- Folding arm that carries one rotor of a 160 g quadcopter; it swings 120° by hand.
- Datum: hinge axis, z = 0 at the hub's top face, x along the arm.
- Hinge: a deck 2.3 thick with a 9.2 bore lies 0.1 above the hub. A retaining disc goes on top: pin holes of 1.3 at (±2.5, -2.5), screws at (±3, 0).
- In the hinge, a detent plunger 2.8 wide and 2.2 high points to -y, on a spring 2.2 across and 3.8 long.
- Height free round the hinge: 5.2 below z = 0.
- Motor axis at (82.9, 4.75). Base 13 across, seated at z = -3.3, three M1.6 threads on a 10 circle. The 17.2 bell's lower edge is at z = 0.4 and needs air.
- Three 0.7 leads run from motor to hinge and out above.
- A separate cover closes the underside. Three countersunk 1.4 x 4 screws hold it, at x = 19, 45 and 70, y = 6.55.
- Thrust 0.9 N up, torque 9 N mm.
- 200,000 a year.

Wires must run the whole length, so the arm is an inverted channel: it draws from a simple mould and the leads are laid in from below. ABS suits the knocks, and 1.1 mm walls are enough for the 9.8 mm wide beam.

The root is the weak place, with only 5 mm of height. There the side walls grow to 2.2 mm. Thrust gives 0.9 x 75 = 68 N mm on about 22 mm³, or 3 MPa. Further out the underside steps down and the beam reaches 12 mm.

A 9 mm journal, 2.5 mm high, passes the deck with 0.2 mm total end play. It holds a 3 x 1.7 mm wire slot, the plunger's channel, and pins and pilot holes for the disc.

The motor drops into a 0.7 mm deep pilot, with three screws from below. The seat's rim stops 0.8 mm under the bell, which leaves the air its way in.

The part in CadQuery (millimetres):

```python
"""Rear left arm.

The hub's top face, z = 0 in the brief, lies at z = 20.4 here. The arm is built with v as y and mirrored at the end, so that y = -v in the result.
"""

import math
import cadquery as cq

WALL = 1.1
DRAFT = 1.0
GAP = 0.15  # between mouldings that move or slip together
PILOT_D = 1.1
BOSS_D = 3.2
ARM_W, ARM_OFFSET, ARM_SIDE_H, ARM_H = 9.8, 4.75, 8.6, 12.0
HUB_D, NECK_U, NECK_R = 11.2, 13.0, 6.0
JOURNAL_D, DECK_T, END_PLAY, DISC_SCREW_R = 9.0, 2.3, 0.1, 3.0
JOURNAL_H = DECK_T + 2 * END_PLAY
WIRE_SLOT, WIRE_V = (3.0, 1.7), -2.8
STRONG_U = 16.0  # where the thick walls of a shallow root end
SEAT_D, MOTOR_FLOOR_H, BELL_GAP, BASE_PILOT_H = 18.6, 5.0, 0.8, 0.7  # cooling air enters through the gap under the bell
MOTOR_SLOT, MOTOR_SLOT_R = (3.8, 3.6), 5.7  # for the wires
COVER_SCREW_V = -ARM_OFFSET - 1.8

# Along the arm runs u, from the hinge; v points to the side that folds against the body
HINGE, ROTOR = (22, 26), (89, 75)
LENGTH = math.sqrt(math.dist(HINGE, ROTOR) ** 2 - ARM_OFFSET**2)
BOTTOM, ROOT_BOTTOM, ROOT_TOP = 12.1, 15.4, 20.4
ROOT_WALL = 2 * WALL
CREASE_TOP = 22.8
KNEE = (24.5, 29.0)  # u where the underside steps down
# The cover's screws, as u, v and the level of their heads
SCREWS = [(u, COVER_SCREW_V, ROOT_BOTTOM if u < KNEE[0] else BOTTOM) for u in (19, 45, 70)]

CREASE = ((15.0, -ARM_OFFSET - ARM_W / 2), (23.5, -ARM_OFFSET + ARM_W / 2))
DISC_PIN = (2.5, 2.5)
DISC_PIN_D = 1.2
PLUNGER_W = 2.8
PLUNGER_V = 2.7
PLUNGER_TAIL_T = 0.8
PLUNGER_HEEL = 1.15
PLUNGER_TRAVEL = 0.75
PLUNGER_SPARE = 0.4
SPRING_D = 2.2
SPRING_L = 3.8
SPRING_DEPTH = PLUNGER_TAIL_T + GAP + SPRING_D / 2  # of its axis under the disc
BELL_H = 5.7
MOTOR_H = 9.4
SEAT_H = MOTOR_FLOOR_H + MOTOR_H - BELL_H - BELL_GAP
BASE_D = 13.0
MOTOR_PCD = 10.0
MOTOR_SCREW_D = 1.6
BEARING_D = 5.0


def box(x0, x1, y0, y1, z0, z1):
    return cq.Workplane(origin=(x0, y0, z0)).box(x1 - x0, y1 - y0, z1 - z0, centered=False)


def on_seat(level):
    """A workplane centred on the motor's axis."""
    return cq.Workplane(origin=(LENGTH, -ARM_OFFSET, level))


def turned(points):
    """The solid that a profile of (radius, level) sweeps about the motor's axis."""
    return cq.Workplane("XZ", origin=(LENGTH, -ARM_OFFSET, 0)).polyline(points).close().revolve(360, (0, 0), (0, 1))


def polar(radius, angle, at=(0, 0)):
    return (at[0] + radius * math.cos(math.radians(angle)), at[1] + radius * math.sin(math.radians(angle)))


def neck_line(inset=0.0):
    """The outer face of the neck: from where it leaves the hub to where it meets the beam."""
    corner = (NECK_U, -ARM_OFFSET - ARM_W / 2)
    normal = math.degrees(math.atan2(corner[1], corner[0]) - math.acos(HUB_D / 2 / math.hypot(*corner)))
    return polar(HUB_D / 2 - inset, normal), (corner[0] + inset * math.tan(math.radians(-90 - normal) / 2), corner[1] + inset)


def arm_plan(inset, level):
    """Hub, neck and beam from above."""
    (leave, corner), inner = neck_line(inset), -ARM_OFFSET + ARM_W / 2
    centre = (math.sqrt((HUB_D / 2 + NECK_R) ** 2 - (inner + NECK_R) ** 2), inner + NECK_R)
    angle = math.degrees(math.atan2(centre[1], centre[0]))
    return (
        cq.Workplane(origin=(0, 0, level))
        .polyline([leave, corner, (LENGTH, corner[1]), (LENGTH, inner - inset), (centre[0], inner - inset)])
        .threePointArc(polar(NECK_R + inset, 225 + angle / 2, centre), polar(HUB_D / 2 - inset, angle))
        .threePointArc((inset - HUB_D / 2, 0), leave)
        .close()
        .val()
    )


def plan_prism(inset, start, end, draft=0.8):
    """The plan between two levels, with its inset given at the first; it narrows upward by the draft."""
    slope = math.tan(math.radians(draft))
    wires = [arm_plan(inset + (level - start) * slope, level) for level in sorted((start, end))]
    return cq.Workplane(obj=cq.Solid.makeLoft(wires, True))


def beam_body(wall=0.0):
    """Hub and beam: flat over the root, crowned from the slanting crease outward."""
    z, half, (near, far) = BOTTOM, ARM_W / 2 - wall, CREASE
    side, bevel, crown = z + ARM_SIDE_H - 0.3 * wall, z + ARM_SIDE_H + 1.6 - 0.8 * wall, z + ARM_H - wall
    roof = (
        cq.Workplane("YZ", origin=(8, 0, 0))
        .polyline([
            (-ARM_OFFSET + half - 0.9, bevel), (-ARM_OFFSET + half + 0.5, side - 1.2), (-ARM_OFFSET + half + 0.5, z - 3),
            (-ARM_OFFSET - half - 0.5, z - 3), (-ARM_OFFSET - half - 0.5, side - 1.2), (-ARM_OFFSET - half + 0.9, bevel),
        ])
        .threePointArc((-ARM_OFFSET, crown), (-ARM_OFFSET + half - 0.9, bevel))
        .close()
        .extrude(LENGTH)
    )

    # Seen along the crease, the crown's end rises from it and the root's flat top falls away beyond it
    along = cq.Vector(*far, 0) - cq.Vector(*near, 0)
    crease = cq.Plane((*near, CREASE_TOP), (along.y, -along.x, 0), (-along.x, -along.y, 0))
    square = along.y / along.Length
    rise, fall = math.atan2(2.6, 6 * square), math.atan2(2.6, 8 * square)
    below_rise = (
        cq.Workplane(crease)
        .polyline([(x, x * math.tan(rise) - wall / math.cos(rise)) for x in (-20, 100)] + [(100, -30), (-20, -30)])
        .close()
        .extrude(100, both=True)
    )
    ramp = (
        cq.Workplane(crease)
        .polyline([
            (-40, -wall), (-wall * math.tan(fall / 2), -wall), (40, -40 * math.tan(fall) - wall / math.cos(fall)),
            (40, -30), (-40, -30),
        ])
        .close()
        .extrude(100, both=True)
    )
    drop = [(-130, ROOT_TOP), (11.5, ROOT_TOP), (17, CREASE_TOP + 0.01), (17, z + 30), (-130, z + 30)]
    above_root = cq.Workplane("XZ").polyline([(u + 0.2 * wall, h - wall) for u, h in drop]).close().extrude(130, both=True)
    roof = roof.intersect(below_rise).union(ramp).cut(above_root)
    return plan_prism(wall, z - wall, z + ARM_H + 1).intersect(roof)


def root_walls():
    """The thick walls round the hub and neck of a shallow root."""
    top, bottom = CREASE_TOP, BOTTOM - 2
    end = STRONG_U - (top - bottom) * math.tan(math.radians(0.8))
    return (
        cq.Workplane("XZ")
        .polyline([(-HUB_D, top), (STRONG_U, top), (end, bottom), (-HUB_D, bottom)])
        .close()
        .extrude(2 * ARM_W, both=True)
        .cut(plan_prism(ROOT_WALL, top, bottom))
    )


def screw_boss(u, v, face):
    """A boss for one of the cover's screws, which grows out of the outer wall."""
    top = BOTTOM + ARM_H + 1
    outline = cq.Sketch().rect(4 + BOSS_D / 2, BOSS_D).vertices().fillet(1.4)
    return (
        cq.Workplane("YX", origin=(u, v + (BOSS_D / 2 - 4) / 2, top))
        .placeSketch(outline)
        .extrude(top - face - WALL, taper=0.8)
    )


def hub_block():
    """The solid top of the hub, with a notch for the wires."""
    depth = 2.5
    spread = depth * math.tan(math.radians(DRAFT))
    x, y = -WIRE_SLOT[0] / 2 - 0.1 - spread, WIRE_V + WIRE_SLOT[1] / 2 + 0.2 + spread
    notch = (
        cq.Workplane(origin=(0, 0, ROOT_TOP - depth))
        .polyline([(x, -HUB_D), (HUB_D, -HUB_D), (HUB_D, y), (x, y)])
        .close()
        .extrude(depth, taper=DRAFT)
    )
    return cq.Workplane("YX", origin=(0, 0, ROOT_TOP)).circle((HUB_D + 1) / 2).extrude(depth, taper=DRAFT).cut(notch)


def arm_room():
    """The hollow of the channel."""
    z, r = BOTTOM, SEAT_D / 2
    floor = z + MOTOR_FLOOR_H
    room = (
        beam_body(WALL)
        .cut(turned([(0, floor - WALL), (r - 0.1, floor - WALL), (r + 0.9, z + ARM_SIDE_H - 1), (r + 2.2, z + ARM_H + 2), (0, z + ARM_H + 2)]))
        .union(on_seat(z - 1).circle(r - WALL).extrude(MOTOR_FLOOR_H - WALL + 1, taper=0.8))
    )
    # Bosses for the cover's screws and the disc's
    for u, v, face in SCREWS:
        room = room.cut(screw_boss(u, v, face))
    return room.cut(hub_block()).cut(root_walls())


def arm_part():
    """An inverted channel from the hub and its journal to the motor's seat."""
    z, r = BOTTOM, SEAT_D / 2
    floor, pilot = z + MOTOR_FLOOR_H, BASE_D / 2 + 0.1
    cup = [(0, floor), (pilot, floor), (pilot + 0.15, floor + BASE_PILOT_H), (r - 1.3, floor + BASE_PILOT_H), (r - 1.2, z + SEAT_H), (r - 0.1, z + SEAT_H)]
    # All that lies below the arm: its root is raised, and the beam steps down at the knee
    underside = (
        cq.Workplane("XZ")
        .polyline([(-30, ROOT_BOTTOM), (KNEE[0], ROOT_BOTTOM), (KNEE[1], z), (120, z), (120, -30), (-30, -30)])
        .close()
        .extrude(40, both=True)
    )
    part = (
        beam_body()
        .union(on_seat(z).circle(r).extrude(SEAT_H, taper=0.8))
        .cut(turned([*cup, (r + 1.1, z + ARM_H + 2), (0, z + ARM_H + 2)]))
        .cut(arm_room())
        .cut(underside)
    )

    # Journal with a lead-in
    top = ROOT_TOP + JOURNAL_H
    journal = cq.Workplane(origin=(0, 0, ROOT_TOP)).circle(JOURNAL_D / 2).extrude(JOURNAL_H).faces(">Z").edges().chamfer(0.3)
    wire_slot = (
        cq.Workplane(origin=(0, WIRE_V, ROOT_BOTTOM))
        .placeSketch(cq.Sketch().rect(*WIRE_SLOT).vertices().fillet(0.7))
        .extrude(top - ROOT_BOTTOM, taper=0.6)
    )
    on_top = cq.Workplane(origin=(0, 0, top))
    disc_pilots = on_top.pushPoints([(DISC_SCREW_R, 0), (-DISC_SCREW_R, 0)]).circle(PILOT_D / 2).extrude(-4.1)
    disc_pins = (
        cq.Workplane(origin=(0, 0, top))
        .pushPoints([DISC_PIN, (-DISC_PIN[0], DISC_PIN[1])])
        .circle(DISC_PIN_D / 2)
        .extrude(1, taper=6)
    )
    part = part.union(journal).cut(wire_slot).cut(disc_pilots).union(disc_pins)

    # Channel for the detent's plunger and spring
    # The spring is laid in slack; the plunger squeezes it and drops its heel into the hub, which holds both until the disc is on
    back, guide, bed = PLUNGER_V - SPRING_L, PLUNGER_W / 2 + 0.1, top - SPRING_DEPTH - SPRING_D / 2 - 0.1
    heel = PLUNGER_V - PLUNGER_TRAVEL - 0.2
    part = (
        part.cut(box(-guide, guide, back, PLUNGER_V, top - PLUNGER_TAIL_T - 0.2, top))
        .cut(box(-SPRING_D / 2 - 0.1, SPRING_D / 2 + 0.1, back, PLUNGER_V, bed, top))
        .cut(box(-guide, guide, heel, JOURNAL_D, ROOT_TOP, top))
        .cut(box(-guide, guide, heel, PLUNGER_V + PLUNGER_HEEL + PLUNGER_SPARE, bed, ROOT_TOP))
    )
    for u, v, face in SCREWS:
        part = part.cut(cq.Workplane(origin=(u, v, z)).circle(PILOT_D / 2).extrude(face + 5.2 - z))

    # Motor floor: three screws, room for the shaft's end and a slot for the wires
    motor_screws = on_seat(floor - WALL).polarArray(MOTOR_PCD / 2, 0, 360, 3).circle(MOTOR_SCREW_D / 2 + 0.1).extrude(WALL)
    shaft_end = on_seat(floor - WALL).circle(BEARING_D / 2).extrude(WALL)
    motor_slot = (
        cq.Workplane(origin=(LENGTH - MOTOR_SLOT_R, -ARM_OFFSET, floor - WALL))
        .rect(*MOTOR_SLOT)
        .extrude(WALL + BASE_PILOT_H)
        .edges("|Z")
        .fillet(0.8)
    )
    return part.cut(motor_screws).cut(shaft_end).cut(motor_slot)


result = arm_part().mirror("XZ")
```
